A circuit breaker's switching mechanism hangs between two side plates; this is the left one. Places are (toward line end, toward operator) in mm from the crossbar's axis.
- Inner face 14.4 from the mechanism's middle; the case wall starts at 16.3.
- Stands on two pads at height 2, at -11.5 and 23.5 along. Each has a 2.9 mm screw 19.5 from the middle, in a pocket 7.3 long that ends at 22.5.
- Carries riveted 3 mm pin ends at (29.5, 33) cradle, (-9, 13.5) latch and (8.5, 8.5) handle fork.
- Goes down over the crossbar's 14 mm shaft, which has wide holders at both ends.
- Carries a 5.9 mm trip bar at (-24, 26), with paddles outside the frame. Its loads press it toward the base.
- Stops a 4 mm pin at (14.4, 4.2) when the contacts open.
- Loads, estimated: 168 N from the cradle's pin, 195 N from the fork.
- 100,000 a year.

Cradle, latch, fork and trip bar take their positions from this plate, so all holes and stops are pierced in one progressive die. It is 1.2 mm S355, zinc plated. The fork's 195 N on a 3 mm hole gives 195 / (3 x 1.2) = 54 MPa of bearing pressure, which is low for this steel.

Neither bar can be threaded through a closed hole, because both are wider outside the frame. The crossbar therefore gets a 14.3 mm round notch in the lower edge, and the plate is lowered over it. The trip bar gets a 6.1 mm slot, open toward the operator. Its loads press it into the closed end, so it needs no keeper.

A small notch of 2.3 mm radius in the lower edge stops the 4 mm pin when the contacts open, without an added part.

Two feet, 7 mm wide, bend outward to the screws. Between them the edge starts just above the bend, so the bend is confined to the feet.

The model, in FreeCAD:

```python
"""Left frame plate.

x runs across from the mechanism's middle, y toward the line end, z toward the operator.
The crossbar's axis, which the brief measures from, is at y = -11, z = 20.
"""

import math

import FreeCAD as App
import Part
from FreeCAD import Vector

LENGTH = 165
SEAM = 40
FACE = 66
CLEARANCE = 3.2
BAR, FORK, CRADLE = Vector(0, -11, 20), Vector(0, -2.5, 28.5), Vector(0, 18.5, 53)
LATCH, TRIP = Vector(0, -20, 33.5), Vector(0, -35, 46)
CRANK = Vector(0, 15, -1)
OPEN = 20
PIN_D = 4
SHAFT_D = 14
TRIP_D = 6
STEEL_T = 1.2
STEEL_R = 1
UPPER_X = 1.1
FRAME_X = 14.4
FEET_Y, FEET_Z, FEET_W, FEET_X, FEET_SCREW_X = (-22.5, 12.5), 22, 7, 22.4, 19.5


def turned(point, angle):
    return App.Rotation(Vector(1, 0, 0), angle).multVec(point)


ARM_PIN = BAR + turned(CRANK, OPEN)
PINS = {  # body, length between the shoulders, riveted ends
    "Frame pin": (PIN_D - 0.1, 2 * FRAME_X, 3),
    "Link pin": (3.4, 2 * UPPER_X, 2.5),
}


def make_strip():
    """The bent strip, foot and upright, over the whole length."""
    y = -LENGTH / 2
    x, z = FRAME_X + STEEL_T + STEEL_R, FEET_Z + STEEL_T + STEEL_R  # centre of the bend
    inner, outer = STEEL_R, STEEL_R + STEEL_T

    def bend(radius):
        k = radius * math.sqrt(0.5)
        return Part.Arc(Vector(x, y, z - radius), Vector(x - k, y, z - k), Vector(x - radius, y, z)).toShape()

    upright = Part.makePolygon([Vector(x - outer, y, z), Vector(x - outer, y, FACE),
                                Vector(x - inner, y, FACE), Vector(x - inner, y, z)])
    foot = Part.makePolygon([Vector(x, y, z - inner), Vector(FEET_X, y, z - inner),
                             Vector(FEET_X, y, z - outer), Vector(x, y, z - outer)])
    section = Part.Wire([bend(outer)] + upright.Edges + [bend(inner)] + foot.Edges)
    return Part.Face(section).extrude(Vector(0, LENGTH, 0))


def make_right_frame_plate():
    edge = FEET_Z + STEEL_T + STEEL_R + 0.1
    back, front, shoulder, top = TRIP.y - 6.5, CRADLE.y + 4, TRIP.z + 3.5, CRADLE.z + 4
    (a, b), (c, d) = ((y - FEET_W / 2, y + FEET_W / 2) for y in FEET_Y)
    depth = FEET_X + 1
    across = Vector(depth, 0, 0)

    points = [(a, 0), (b, 0), (b, edge), (c, edge), (c, 0), (d, 0), (d, 38), (front, 47), (front, top),
              (CRADLE.y - 4, top), (6, shoulder), (back, shoulder), (back, SEAM), (a, 30), (a, 0)]
    side = Part.Face(Part.makePolygon([Vector(0, y, z) for y, z in points])).extrude(across)

    # every load presses the trip bar into the closed end
    r = (TRIP_D + 0.1) / 2
    end = Part.Arc(TRIP + Vector(0, -r, 0), TRIP + Vector(0, 0, -r), TRIP + Vector(0, r, 0)).toShape()
    sides = Part.makePolygon([TRIP + Vector(0, r, 0), TRIP + Vector(0, r, 8),
                              TRIP + Vector(0, -r, 8), TRIP + Vector(0, -r, 0)])
    side = side.cut(Part.Face(Part.Wire([end] + sides.Edges)).extrude(across))

    corners = [e for e in side.Edges if e.BoundBox.XLength > 1
               and (e.CenterOfMass.z > TRIP.z + 0.5 or edge + 1 < e.CenterOfMass.z < TRIP.z - 1)]
    side = side.makeFillet(1, corners)

    holes = [
        (BAR, SHAFT_D / 2 + 0.15),
        (ARM_PIN - Vector(0, 0, 0.3), PIN_D / 2 + 0.3),  # the coupling pin stops here when the contacts open
    ]
    holes += [(p, PINS["Frame pin"][2] / 2) for p in (CRADLE, LATCH, FORK)]
    for centre, radius in holes:
        side = side.cut(Part.makeCylinder(radius, depth, centre, Vector(1, 0, 0)))

    plate = make_strip().common(side)
    tips = [e for e in plate.Edges
            if abs(e.CenterOfMass.x - FEET_X) < 0.01 and abs(e.Length - STEEL_T) < 0.01]
    plate = plate.makeFillet(1, tips)
    for y in FEET_Y:
        plate = plate.cut(Part.makeCylinder(CLEARANCE / 2, STEEL_T + 2, Vector(FEET_SCREW_X, y, FEET_Z - 1)))
    return plate


result = make_right_frame_plate().mirror(Vector(0, 0, 0), Vector(1, 0, 0))
Part.show(result)
```
